In an excavator's track drive, this hub turns on a fixed housing, carries the sprocket and is driven by a ring gear. Positions are mm outboard of the track frame.

- Bearings: two, 310 outside, 33 wide, at 92 to 125 and 150 to 183; their outer rings thrust toward each other.
- Sprocket: bore 400, 24 thick, inboard face at 108, sixteen 22 holes on a 450 circle. It must come off outboard with the gears closed.
- Ring gear: 390 outside, joint at 280, recess 328 by 6 deep; twenty 17.5 bolt holes and four 16 pin holes on a 362 circle.
- Floating seal: ramp from 336 diameter at 75 to 330 at 93.
- Housing: groove round the seal for a labyrinth, floor at 58, from 380 to 490 diameter.
- Load: 103 kN chain pull at 120, and 34 kN m.
- Mud and standing water.
- Quantity: 3,000 a year.

The sprocket has to come off over the gears, which sets the order of diameters: a 390 mm drum, a 399.7 mm sprocket seat, then a 490 mm flange behind it. The flange is 33 mm thick and threaded right through for sixteen M20 bolts. Each passes 34 kN m / 0.225 m / 16 = 9.4 kN by friction.

Sand-cast ductile iron suits this heavy, stepped ring, and only seats, joints and holes need close machining. Between the bearings a rib 25 mm long and 11 mm high takes the thrust of both outer rings.

At the ring gear a 5 mm spigot centres the joint and twenty M16 threads clamp it. Four 16 mm pins take the torque, so it does not rest on friction: 34 kN m / 0.181 m / 4 = 47 kN each.

A 13 mm high rib on the inboard face reaches into the housing's groove and stops 4 mm from its floor. Mud has to turn round it before it meets the seal.

The part in FreeCAD (millimetres):

```python
"""Hub. Carries the sprocket on the main bearings; its rib is the seal's labyrinth.

The track frame's face is z = 0 and outboard is -z, so 280 outboard is z = -280.
"""

import FreeCAD as App
import Part
from FreeCAD import Vector
from math import cos, radians, sin

PILOT_FIT = 0.06
GRIP = 0.015
BREAK = 0.5  # chamfer on the cut edges that a hand or a seal meets
M16 = (16, 2)  # d, pitch
M20 = (20, 2.5)
FLANGE_BACK = -58
SEAL_FACE = -74
SEAL_W = 19
SEAL_MOUTH_R, SEAL_FLOOR_R = 168, 165  # its ramp in housing and hub
HUB_BORE_R = 155
MAIN_W = 33
MAIN_IN = -92
MAIN_OUT = -150
NUT_Z = MAIN_OUT - MAIN_W
HUB_FRONT = SEAL_FACE - 1
HUB_END = -280
DRUM_R = 195
PILOT_R = 164
PILOT_H = 5
DRUM_CIRCLE_R = 181
DRUM_BOLTS = 20
DRUM_PINS, DRUM_PIN_D, DRUM_PIN_L = 4, 16, 40  # spring pins that carry the torque from ring gear to hub
HUB_FLANGE_R, SEAT_R, SPROCKET_CIRCLE_R, SPROCKET_BOLTS = 245, 200, 225, 16
SPROCKET_Z = -120
WEB_T = 24
SPROCKET_SEAT = SPROCKET_Z + WEB_T / 2


def polar(r, angle, z=0):
    return Vector(r * cos(radians(angle)), r * sin(radians(angle)), z)


def circle_of(r, count, z=0, start=0):
    return [polar(r, start + 360 * k / count, z) for k in range(count)]


def section(*corners):
    """Half section to revolve about z. A corner is (r, z) or (r, z, chamfer)."""
    points = []
    for i, (r, z, *size) in enumerate(corners):
        corner = Vector(r, 0, z)
        if size:
            for other in (corners[i - 1], corners[(i + 1) % len(corners)]):
                side = Vector(other[0], 0, other[1]) - corner
                side.normalize()
                points.append(corner + side * size[0])
        else:
            points.append(corner)
    return Part.Face(Part.makePolygon(points + points[:1]))


def drilled(places, d, depth):
    return [Part.makeCylinder(d / 2, depth, place) for place in places]


def tapped(places, thread, depth):
    d, pitch = thread
    return drilled(places, d - pitch, depth + 2.5 * pitch) + drilled(places, d, depth)


DRUM_PIN_HOLES = drilled(circle_of(DRUM_CIRCLE_R, DRUM_PINS, HUB_END, 180 / DRUM_BOLTS), DRUM_PIN_D, DRUM_PIN_L / 2 + 1)
HUB_HOLES = (tapped(circle_of(DRUM_CIRCLE_R, DRUM_BOLTS, HUB_END), M16, 40) + DRUM_PIN_HOLES
             + tapped(circle_of(SPROCKET_CIRCLE_R, SPROCKET_BOLTS, SPROCKET_SEAT), M20, HUB_FRONT - SPROCKET_SEAT + 5))
HUB_SECTION = [
    (SEAL_MOUTH_R, HUB_FRONT, BREAK), (SEAL_FLOOR_R, SEAL_FACE - SEAL_W), (HUB_BORE_R - GRIP, SEAL_FACE - SEAL_W, 1), (HUB_BORE_R - GRIP, MAIN_IN - MAIN_W), (HUB_BORE_R - 11, MAIN_IN - MAIN_W),
    (HUB_BORE_R - 11, MAIN_OUT), (HUB_BORE_R - GRIP, MAIN_OUT), (HUB_BORE_R - GRIP, NUT_Z), (HUB_BORE_R + 4, NUT_Z - 8), (HUB_BORE_R + 4, HUB_END - PILOT_H),
    (PILOT_R - PILOT_FIT, HUB_END - PILOT_H, 1), (PILOT_R - PILOT_FIT, HUB_END), (DRUM_R, HUB_END, BREAK), (DRUM_R, SPROCKET_SEAT - WEB_T - 6), (SEAT_R - 0.15, SPROCKET_SEAT - WEB_T),
    (SEAT_R - 0.15, SPROCKET_SEAT), (HUB_FLANGE_R, SPROCKET_SEAT, 2), (HUB_FLANGE_R, HUB_FRONT, 2), (204, HUB_FRONT), (202, FLANGE_BACK - 4, BREAK), (193, FLANGE_BACK - 4, BREAK), (190, HUB_FRONT)]

hub = section(*HUB_SECTION).revolve(Vector(0, 0, 0), Vector(0, 0, 1), 360)
hub = hub.cut(HUB_HOLES)

result = hub
Part.show(result)
```
